On a low-lift pallet robot the fork frame rises 120 mm close behind the body. This guard keeps hands and clothing out of the gap on the robot's far side. Positions in mm: x from the body's front, y from the centre plane, z from the floor.

- Fixed to the chassis flank, a flat face at y 391 that ends at x 644 and z 295. It has M10 threads at (x, z) 626, 163; 626, 211; 626, 259; and 591, 187.
- Screen the gap back to about x 820, up to z 460 at the rear; z 360 is enough at the body's rear face, x 656.
- Moving parts behind it reach y 384.4 at x 656 to 755 and y 369 from x 757 rearward, both below z 205. Above them the frame's cover is set in by 10 mm or more. They float 1.5 sideways.
- Nothing beyond y 410.
- A person may lean on the rear edge with 500 N; it must not touch the moving frame.
- Wet, −30 to +25 °C. 60 a year.

The guard is a cantilever: it can be bolted only in front of x 644, and people lean on it at x 828. I take 5 mm S235, laser cut, folded and powder coated.

Just behind the chassis edge the plate is 293 mm high, but the chassis backs it only from z 70 to 295, and the lowest bolt is at z 163. So I count only the 161 mm from z 134 to 295. There 500 N × 184 mm acts on 161 × 5²/6 = 671 mm³, which gives 137 MPa, against a yield strength of 235 MPa, and about 3 mm of deflection at the rear edge if the load is spread along it. A push on one corner is to be tested.

The top and rear edges are folded inward by 20 mm, so nobody leans on a raw edge and the free end is stiff. The folds reach y 376, which leaves 7 mm to the frame at y 369; deflection and float together use 4.5 mm. The flat part at y 391 clears the bolt heads in front by 6.6 mm.

The upper edge slopes from z 298 at the front to full height at x 752, which saves plate where no screen is needed. Four 11 mm holes take the bolts.

The lower edge and the rear fold go down to z 70 to keep hands out. With the forks down, the parts that reach y 384.4 and y 369 end at z 205 − 120 = 85, in a ledge below the frame's cover. The bolts need no plate below z 134, but an edge there would leave 49 mm open above the ledge. The rising frame would close that opening, and pass the edge as little as 7 mm inside it. At z 70 the plate laps the ledge by 15 mm. For the same reason it has no notch for the cover's side screw, at x 718 and z 118: one up to z 184 would leave 99 mm open. That screw can be reached only with the plate off.

CAD program (build123d, mm):

```python
"""Far side plate. x and z are the robot's; y = 0 is the plate's outer face, at y 396 on the robot, and the folds point to -y."""

from build123d import *

CLEAR = {3: 3.4, 4: 4.5, 5: 5.5, 6: 6.6, 8: 9, 10: 11, 12: 13.5}
SIDE_PLATE_T, SIDE_PLATE_X, SIDE_PLATE_Z, SIDE_PLATE_FLANGE = 5, (574, 828), (70, 474), 20
SIDE_PLATE_KNEE, SIDE_PLATE_TOP_X = 298, 752
SIDE_PLATE_BOLTS = [(626, 163), (626, 211), (626, 259), (591, 187)]


def outline(*corners, mode=Mode.ADD):
    """Sketches a polygon; a third number rounds that corner."""
    with BuildSketch() as shape:
        Polygon(*[corner[:2] for corner in corners], align=None)
        for corner in corners:
            if len(corner) > 2:
                fillet(shape.vertices().sort_by_distance((*corner[:2], 0))[0], corner[2])
    add(shape.sketch, mode=mode)


def holes(d, points):
    with Locations(*points):
        Circle(d / 2, mode=Mode.SUBTRACT)


def bent(t, r, *points):
    """Sketches the section of a bent sheet that lies to the left of the points; r is the inside radius."""
    ways = [(Vector(b) - Vector(a)).normalized() for a, b in zip(points, points[1:])]
    right, left = [], []
    for point, before, after in zip(points, ways[:1] + ways, ways + ways[-1:]):
        across = Vector(point) + Vector(-before.Y - after.Y, before.X + after.X) * (t / (1 + before.dot(after)))
        turn = before.cross(after).Z
        radii = ((), ()) if abs(turn) < 1e-6 else ((r + t,), (r,)) if turn > 0 else ((r,), (r + t,))
        right.append((*point, *radii[0]))
        left.append((across.X, across.Y, *radii[1]))
    outline(*right, *reversed(left))


def make_near_side_plate():
    """Guards the moving fork frame, and laps the lowered frame's ledge by 15; its top and rear edges are folded inward."""
    (front, rear), (bottom, top), t = SIDE_PLATE_X, SIDE_PLATE_Z, SIDE_PLATE_T
    with BuildPart() as plate:
        with BuildSketch(Plane.XZ):
            outline((front, bottom, 6), (rear - 2 * t, bottom), (rear - 2 * t, top - 2 * t), (SIDE_PLATE_TOP_X, top - 2 * t), (front, SIDE_PLATE_KNEE, 6))
            holes(CLEAR[10], SIDE_PLATE_BOLTS)
        extrude(amount=-t)
        with BuildSketch(Plane.YZ.offset(SIDE_PLATE_TOP_X + 2)):
            bent(t, t, (SIDE_PLATE_FLANGE, top), (0, top), (0, top - 3 * t))
        extrude(amount=rear - 2 * t - SIDE_PLATE_TOP_X - 4)
        with BuildSketch(Plane.XY.offset(bottom)):
            bent(t, t, (rear - 3 * t, 0), (rear, 0), (rear, SIDE_PLATE_FLANGE))
        extrude(amount=top - bottom - 2 * t - 2)
    return plate.part


with BuildPart() as plate:
    add(make_near_side_plate())
    mirror(about=Plane.XZ, mode=Mode.REPLACE)

result = plate.part
```
